In a spring-charging drive, a sprocket's pin pushes this piece, which turns a wheel against 50 N m. It swings on a 10 mm stud in the wheel. With the stud as datum and u pointing away from the shaft, the shaft's axis is at (-39, 0) and the 8 mm drive pin at (-22, 17). Once the springs are past dead centre, a fixed 10 mm rod comes to (13.6, -19.2) and must have swung the piece off the pin. A torsion spring of 0.8 mm wire returns it; its hook is at (3.4, -16.4). Between wheel and sprocket there are 10 mm, and the pin ends 0.8 mm short of the wheel. The sprocket's hub, 38 mm across, runs through this gap round the shaft, and stops the piece when the spring swings it in. 1,500 a year.

The line from pin to stud passes 23.8 mm from the shaft, so 50 N m puts 2,100 N on the nose. I make the nose an arc about the stud, 23.8 mm in radius. The push then goes through the pivot and can't throw the pawl out, and the nose slides off the pin without moving the wheel. The nose's inner corner is drawn 19.2 mm from the shaft's axis, 0.2 mm off the sprocket's hub, on which the spring lets it rest.

The pawl is 8 mm thick and meets the pin over about 6.9 mm, short of the pin's chamfer. That line contact sees about 1,800 MPa, so the steel is 16MnCr5, case-hardened. Bore and working faces are milled in one holding, because the nose must be true to the pivot; the bore is ground afterwards.

The tail is an arc of 20 mm radius. The fixed rod rides up on it and turns the pawl by 25 degrees, which carries the nose clear of the pin. A 2.5 mm hole in the tail takes the spring's hook.

CAD program (build123d, mm):

```python
"""Pawl. The sprocket's pin pushes its nose; the limit rod presses its tail and lifts the nose off. y points away from the shaft."""

from math import atan2, cos, degrees, hypot, radians, sin
from build123d import *

def polar(centre, radius, angle):
    return centre[0] + radius * cos(radians(angle)), centre[1] + radius * sin(radians(angle))


def heading(a, b):
    return degrees(atan2(b[1] - a[1], b[0] - a[0])) % 360


O = (0, 0)
RIGHT = (1, 0, 0)
REAR = (0, 1, 0)
UP = (0, 0, 1)
RUN = 0.05
PIN_D = 10
PAWL_T = 8
DRIVE_PIN_R = 24
DRIVE_PIN_LAG = 45
PAWL_R = 39
PAWL_LIFT = 25
PAWL_TAIL_R = 20
LIMIT_ROD_R = 56
LIMIT_ROD_LEAD = 20
PAWL_WIRE = 0.8
PAWL_COIL_R = 6.2
PAWL_COIL_TURN = 765
PAWL_LEG_ANGLE = 125
PAWL_LEGS = (34, 14)
PAWL_HOOK_R = 1.6
PAWL_COIL_ENDS = [polar(O, PAWL_COIL_R, PAWL_LEG_ANGLE - 90 - a) for a in (0, PAWL_COIL_TURN)]
PAWL_HOOK_ANGLE = PAWL_LEG_ANGLE + 180 - PAWL_COIL_TURN
PAWL_HOOK = polar(PAWL_COIL_ENDS[1], PAWL_LEGS[1] + PAWL_HOOK_R, PAWL_HOOK_ANGLE)


def contour(*runs):
    """A face through runs of one point, or of three on an arc, with straight lines between them."""
    edges = []
    for run, following in zip(runs, runs[1:] + runs[:1]):
        if len(run) == 3:
            edges.append(Edge.make_three_point_arc(*run))
        if (Vector(run[-1]) - Vector(following[0])).length > 1e-6:
            edges.append(Edge.make_line(run[-1], following[0]))
    face = Face(Wire(edges))
    return face if face.normal_at().Z > 0 else -face


def arc(centre, radius, start, end):
    return [polar(centre, radius, a) for a in (start, (start + end) / 2, end)]


def disc(at, d):
    return Face(Wire.make_circle(d / 2, Plane(origin=(*at, 0))))


def pad(axis, faces, start, end, mode=Mode.ADD, draft=0):
    """Extrudes sketches in (y, z), (x, z) or (x, y) along X, Y or Z; with draft they narrow toward end."""
    plane = {"X": Plane.YZ.offset(start), "Y": Plane.XZ.offset(-start), "Z": Plane.XY.offset(start)}[axis]
    way = Vector({"X": RIGHT, "Y": REAR, "Z": UP}[axis]) * (1 if end > start else -1)
    placed = [plane * face for face in (faces if isinstance(faces, list) else [faces])]
    extrude([face if face.normal_at().dot(way) > 0 else -face for face in placed], abs(end - start), dir=way, taper=draft, mode=mode)


def pocket(axis, faces, start, end, draft=0):
    pad(axis, faces, start, end, Mode.SUBTRACT, draft)


def drill(axis, places, d, start, end):
    pocket(axis, [disc(at, d) for at in places], start, end)


def round_corners(places, radius):
    """Fillets the edges along x that lie nearest to the places (y, z)."""
    across = edges().filter_by(Axis.X)
    fillet([across.sort_by_distance((0, *at))[0] for at in places], radius)


axis = (-PAWL_R, 0)
pin, lifted = polar(axis, DRIVE_PIN_R, DRIVE_PIN_LAG), polar(axis, LIMIT_ROD_R - PIN_D / 2 - PAWL_TAIL_R, -LIMIT_ROD_LEAD)
way, tail = heading(O, pin), polar(O, hypot(*lifted), heading(O, lifted) + PAWL_LIFT)
with BuildPart() as part:
    pad("X", contour(arc(tail, PAWL_TAIL_R, -85, 30), arc(O, 9, 40, 65), arc(O, hypot(*pin) - 4 - RUN, way - 9, way + 15.5), [(-14, 6)], arc(O, 9, 170, 215), [(-6, -12)], [(-7, -31)]), -PAWL_T / 2, PAWL_T / 2)
    round_corners([polar(O, 9, 170), polar(O, 9, 215), (-14, 6), (-6, -12)], 6)
    round_corners([(-7, -31), polar(tail, PAWL_TAIL_R, -85)], 2)
    drill("X", [O], PIN_D, -PAWL_T / 2, PAWL_T / 2)
    drill("X", [polar(PAWL_HOOK, (2.5 - PAWL_WIRE) / 2 - 0.25, PAWL_HOOK_ANGLE - 120)], 2.5, -PAWL_T / 2, PAWL_T / 2)  # takes the spring's hook

result = part.part
```
